The middle shell of a 60 mm square servo motor holds the wound stator against 1.91 N m. Stations run from its front face; x and y from the axis, y up.

- Stator: steel ring Ø53.09 from 11 to 39, up to 100 °C at the joint, clocked by a Ø2 pin at the top, at 15.
- Front bracket: spigot Ø54.98, 3.5 long.
- Brake housing: face at 51.5, socket Ø55, 3.8 deep, O-ring 53 × 1.
- M3 tie screws at (25.6, 15.6) and its quarter turns; Ø3 spring pins at (−15.6, −25.6), both ends.
- M5 heads, Ø8.5, pass at (±24.75, ±24.75).
- Cable outlet on top: base at y 29.5, 20 wide, from 33 across the rear joint; M2 screws at x ±6.6, 41.8; plug 7.5 × 2.9 at x 3.3, 46.9; M3 earth screw at x −5.3, 47.
- IP55; 20,000 a year.

Screws and mounting heads pass along the whole length, so one section serves throughout, and I extrude it in 6063-T6 without draft. Corner reliefs of 10 × 10 mm clear the M5 heads by 0.5 mm, and the lobes beside them carry the tie screws.

The bore is Ø53, so the stator sits with 0.09 mm of interference. Warmed to 150 °C the bore opens by 23e-6 × 130 × 53 = 0.16 mm and slips over. At 100 °C about 0.04 mm of grip remains. Behind 39 the bore narrows to Ø51.6, a shoulder that stops the ring.

The front is turned to a Ø55 socket, the rear to a Ø54.98 spigot. The spigot's groove, 0.75 deep, squeezes the O-ring by about a quarter.

On top a seat is milled 0.5 mm deep and left unpainted, which gives the outlet a level face and the earth screw bare metal. A 9 × 4.6 window passes the plug.

CAD program (FreeCAD, mm):

```python
"""Stator frame. The solid's z = 0 is its front face, with z to the rear and y up.
Names in _AT, STACK_END and the second figure of EARTH_XY count from the motor's flange face, 11 mm (FRAME_AT) further forward."""

import FreeCAD as App
import Part
from FreeCAD import Vector

SLIP = 0.02
LEAD_IN = 0.3
PIN_D = 2
CLEARANCE = {2: 2.4, 2.5: 2.9, 3: 3.4}  # ISO 273, medium
SIDE, RELIEF, RELIEF_R, LOBE_R, SEAM = 60, 10, 4.5, 2, 0.3
FRAME_AT = 11
HOUSING_AT = 62.5
CORNER_R = 43  # a circle that clears the corners
SPIGOT_D, SPIGOT_L, SPIGOT_EDGE, SOCKET_LEAD = 55, 3.5, 0.2, 0.9
GROOVE_LAND = 1.2
GROOVE_W = 1.4
GROOVE_DEPTH = 0.75
TIE = 3
TIE_XY = (25.6, 15.6)
DOWEL_HOLE = 3.4
DOWEL_XY = (-15.6, -25.6)
STATOR_D = 53
STACK_AT = 22
STACK_L = 28
FRAME_BORE = 51.6
STATOR_PIN_AT = 26
CHEEK_OUT = 4.2
BOARD_T = 1.6
PHASE_SOCKET = (8.8, 5, 4.2)
PHASE_SOCKET_X = 3.3
POWER_AT = 44
POWER_W = 20
POWER_L = 29
POWER_SCREW = 2
POWER_SCREW_X = 6.6
POWER_SCREW_Y = (8.8, 25.6)
POWER_SEAT = 29.5
SEAT_PLAY = 0.5
PHASE_WINDOW = (9, 4.6)
WINDOW_R = 1.5
EARTH_SCREW = 3
EARTH_XY = (5.3, 58)
FRAME_L = HOUSING_AT - FRAME_AT
SOCKET_DEPTH = SPIGOT_L + LEAD_IN
STACK_END = STACK_AT + STACK_L
STAR_AT = STACK_END + CHEEK_OUT
PHASE_PLUG_AT = STAR_AT + BOARD_T + PHASE_SOCKET[2] / 2


def pinwheel(*points):
    """The points, and their copies at each quarter turn."""
    turns = (lambda x, y: (x, y), lambda x, y: (-y, x), lambda x, y: (-x, -y), lambda x, y: (y, -x))
    return [turn(*point) for turn in turns for point in points]


TIES = pinwheel(TIE_XY)
HEAD_SCREWS = [(side * POWER_SCREW_X, POWER_SCREW_Y[0]) for side in (-1, 1)]
SPIGOT_R = (SPIGOT_D - SLIP) / 2


def spigot(face, inner):
    return [(inner, face + SPIGOT_L), (SPIGOT_R - SPIGOT_EDGE, face + SPIGOT_L), (SPIGOT_R, face + SPIGOT_L - SPIGOT_EDGE), (SPIGOT_R, face), (CORNER_R, face)]


FRAME_REAR = spigot(FRAME_L, FRAME_BORE / 2 - 1)
SPIGOT_SOCKET = [(SPIGOT_D / 2 + LEAD_IN, 0), (SPIGOT_D / 2, SOCKET_LEAD), (SPIGOT_D / 2, SOCKET_DEPTH)]
GROOVE_R = SPIGOT_R - GROOVE_DEPTH
FRAME_INSIDE = [*SPIGOT_SOCKET, (STATOR_D / 2 + SPIGOT_EDGE, SOCKET_DEPTH), (STATOR_D / 2, SOCKET_DEPTH + 1), (STATOR_D / 2, STACK_END - FRAME_AT), (FRAME_BORE / 2, STACK_END - FRAME_AT), (FRAME_BORE / 2, FRAME_L + SPIGOT_L)]


def revolved(points):
    """A half section through the axis, revolved."""
    corners = [Vector(r, 0, z) for r, z in points]
    face = Part.Face(Part.makePolygon(corners + corners[:1]))
    return face.revolve(Vector(0, 0, 0), Vector(0, 0, 1), 360)


def within(contour):
    """What a boring cut takes: all between the contour and the axis."""
    return revolved([(0, contour[0][1]), *contour, (0, contour[-1][1])])


def body():
    """A square bar whose corners are relieved for the mounting bolts."""
    half = SIDE / 2
    notch = half - RELIEF
    corners = [Vector(x, y, 0) for x, y in pinwheel((half, -notch), (half, notch), (notch, notch))]
    bar = Part.Face(Part.makePolygon(corners + corners[:1])).extrude(Vector(0, 0, FRAME_L))

    def upright(shape, outer):
        edges = [e for e in shape.Edges if e.BoundBox.ZLength > FRAME_L / 2]
        return [e for e in edges if (max(abs(e.CenterOfMass.x), abs(e.CenterOfMass.y)) > half - 0.01) == outer]

    bar = bar.makeFillet(RELIEF_R, upright(bar, False))
    bar = bar.makeFillet(LOBE_R, upright(bar, True))
    return bar.makeChamfer(SEAM, [e for e in bar.Edges if e.BoundBox.ZLength < 0.01])


def o_ring_groove(face):
    """The groove round a spigot that stands on the level face."""
    z = face + GROOVE_LAND
    return revolved([(GROOVE_R, z), (SPIGOT_R + 1, z), (SPIGOT_R + 1, z + GROOVE_W), (GROOVE_R, z + GROOVE_W)])


def from_top(x, z, y=SIDE / 2):
    """A place on the top face, x to the right as seen from the shaft."""
    return Vector(-x, y, z)


def top_hole(d, place):
    """A hole down through the wall; a thread is at its major diameter."""
    return Part.makeCylinder(d / 2, RELIEF, place, Vector(0, -1, 0))


def rounded_block(width, length, height, place):
    """A block with rounded corners that rises in y from the place at the centre of its base."""
    block = Part.makeBox(width, height, length, place - Vector(width / 2, 0, length / 2))
    return block.makeFillet(WINDOW_R, [e for e in block.Edges if e.BoundBox.YLength > height / 2])


def power_seat(start):
    """The level seat that frame and brake housing share under the power outlet, for the piece that begins at the station start."""
    place = from_top(0, POWER_AT + POWER_L / 2 - start, POWER_SEAT)
    return rounded_block(POWER_W + 2 * SEAT_PLAY, POWER_L + 2 * SEAT_PLAY, 1, place)


part = body()
part = part.fuse(within([(SPIGOT_R, FRAME_L), *FRAME_REAR[2:0:-1]])).removeSplitter()
part = part.cut(within(FRAME_INSIDE))
part = part.cut(o_ring_groove(FRAME_L))
for x, y in TIES:
    part = part.cut(Part.makeCylinder(CLEARANCE[TIE] / 2, FRAME_L, Vector(x, y, 0)))
part = part.cut(Part.makeCylinder(DOWEL_HOLE / 2, FRAME_L, Vector(*DOWEL_XY, 0)))
part = part.cut(top_hole(PIN_D, from_top(0, STATOR_PIN_AT - FRAME_AT)))
# under the power outlet: its seat and screws, the earth screw and the window for the phase plug
part = part.cut(power_seat(FRAME_AT))
for x, y in HEAD_SCREWS:
    part = part.cut(top_hole(POWER_SCREW, from_top(x, POWER_AT + y - FRAME_AT)))
part = part.cut(top_hole(EARTH_SCREW, from_top(EARTH_XY[0], EARTH_XY[1] - FRAME_AT)))
part = part.cut(rounded_block(*PHASE_WINDOW, RELIEF, from_top(-PHASE_SOCKET_X, PHASE_PLUG_AT - FRAME_AT, SIDE / 2 - RELIEF)))

result = part.removeSplitter()
Part.show(result)
```
